Please design the three-jointed rocker at the top of a walking chair's leg. It swings on a fixed 12 mm journal at A (0, 0). Two 10 mm journals, belonging to neighbouring links, turn in it at B (52.5, 0) and C (7.2, -54.0).

Expect up to 930 N at A, 440 N at B and 570 N at C, reversing every turn at 60 turns a minute. When the chair turns, its feet skid and the leg also tries to tilt this link on its pins.

At each joint a neighbouring link runs on one side and a steel washer closes the other. Between them they leave 9.2 mm along the pin for the link, its bearing and their play. The joints are open to room dust and nobody will grease them. Yearly need: 160.

In-plane strength is easy here: 930 N on a straight 12 × 8 mm bar is 10 MPa. The bowed bar is worse off. It carries up to 440 / sin 50°, about 570 N, 8 mm off its line: 6 MPa of direct stress and 570 × 8 / 192 = 24 MPa of bending, 30 MPa in all. 7075-T6 bears about 160 MPa in endless reversal, and still some 80 MPa if hard anodising takes half of that. The tilting load decides the thickness, because a longer bearing resists it better. I use 8 mm plate, the most that fits once a 1 mm bush flange and 0.1 mm of play on each side are taken from the 9.2 mm. It must be precision plate, 8 mm +0/−0.1, because rolled plate can be a few tenths over and would jam.

The link is laser-cut from 7075-T6, its seats are drilled and reamed to H7 in a jig, and it is then tumbled and hard anodised with the seats plugged. A 0.05 mm layer would close an open seat by about 0.05 mm, far past its tolerance of 0.018 mm, and squeeze the bush onto its journal. PTFE-lined flanged bushes need no grease. They press into seats of 14 mm at A and 12 mm at B and C, with a 0.5 mm lead-in on both faces. At A the pressure is 930 / (12 × 8), about 10 MPa.

The eyes have radii of 11 and 10 mm, which leaves 4 mm of wall round every seat. Three bars join them, blended at the inner corners; the one from B to C bows 8 mm toward A.

CAD program (OpenSCAD, mm):

```openscad
// Upper triangle.

$fn = 96;
eps = 0.01;

LEAD_IN = 0.5;
HIP_UP = 52.5;
HIP_OUT = 54.5;
HIP_SPAN = 70.5;
HIP_BOW = 8;
LINK_T = 8;  // the thickness gives the bushes length for the side load of a turn
LINK_W = 12;
EYE_R = 10;
BIG_EYE_R = 11;
PIN_SEAT = 12;
STUD_SEAT = 14;

function polar(radius, angle) = radius * [cos(angle), sin(angle)];

function heading(a, b) = atan2(b.y - a.y, b.x - a.x);

// Where two links from a and b meet, left (1) or right (-1) of the line from a to b.
function meet(a, ra, b, rb, hand = 1) =
    let (span = norm(b - a))
    a + polar(ra, heading(a, b) + hand * acos((ra^2 + span^2 - rb^2) / (2 * ra * span)));

// Points on an arc about centre, between two angles.
function arc(centre, radius, start, end, steps = 48) =
    [for (i = [0:steps]) centre + polar(radius, start + (end - start) * i / steps)];

HIP_CORNER = meet([0, 0], HIP_OUT, [HIP_UP, 0], HIP_SPAN, -1);

// A reamed seat with a lead-in on both faces.
module eye(place, d, t) {
    r = d / 2;
    flare = r + LEAD_IN + eps;
    translate(place)
        rotate_extrude()
            polygon([
                [0, -eps], [flare, -eps], [r, LEAD_IN],
                [r, t - LEAD_IN], [flare, t + eps], [0, t + eps]
            ]);
}

// A straight bar from a to b. Its square ends lie within the eyes.
module bar(a, b, width = LINK_W) {
    translate(a)
        rotate(heading(a, b))
            translate([0, -width / 2])
                square([norm(b - a), width]);
}

// A bar from a to b, bowed to the left, or to the right if bow is negative.
module bowed_bar(a, b, bow, width = LINK_W) {
    span = norm(b - a);
    side = sign(bow);
    r = (span^2 / 4 + bow^2) / (2 * abs(bow));
    half = asin(span / 2 / r);
    centre = [span / 2, bow - side * r];
    middle = side * 90;
    translate(a)
        rotate(heading(a, b))
            polygon(concat(
                arc(centre, r + width / 2, middle - half, middle + half),
                arc(centre, r - width / 2, middle + half, middle - half)
            ));
}

module hip_face() {
    a = [0, 0];
    b = [HIP_UP, 0];
    c = HIP_CORNER;

    translate(a) circle(BIG_EYE_R);
    translate(b) circle(EYE_R);
    translate(c) circle(EYE_R);

    bar(a, b);
    bar(a, c);
    bowed_bar(b, c, -HIP_BOW);
}

// Seats for bushes and pins.
module hip_holes() {
    eye([0, 0], STUD_SEAT, LINK_T);
    eye([HIP_UP, 0], PIN_SEAT, LINK_T);
    eye(HIP_CORNER, PIN_SEAT, LINK_T);
}

difference() {
    linear_extrude(LINK_T) hip_face();
    hip_holes();
}
```
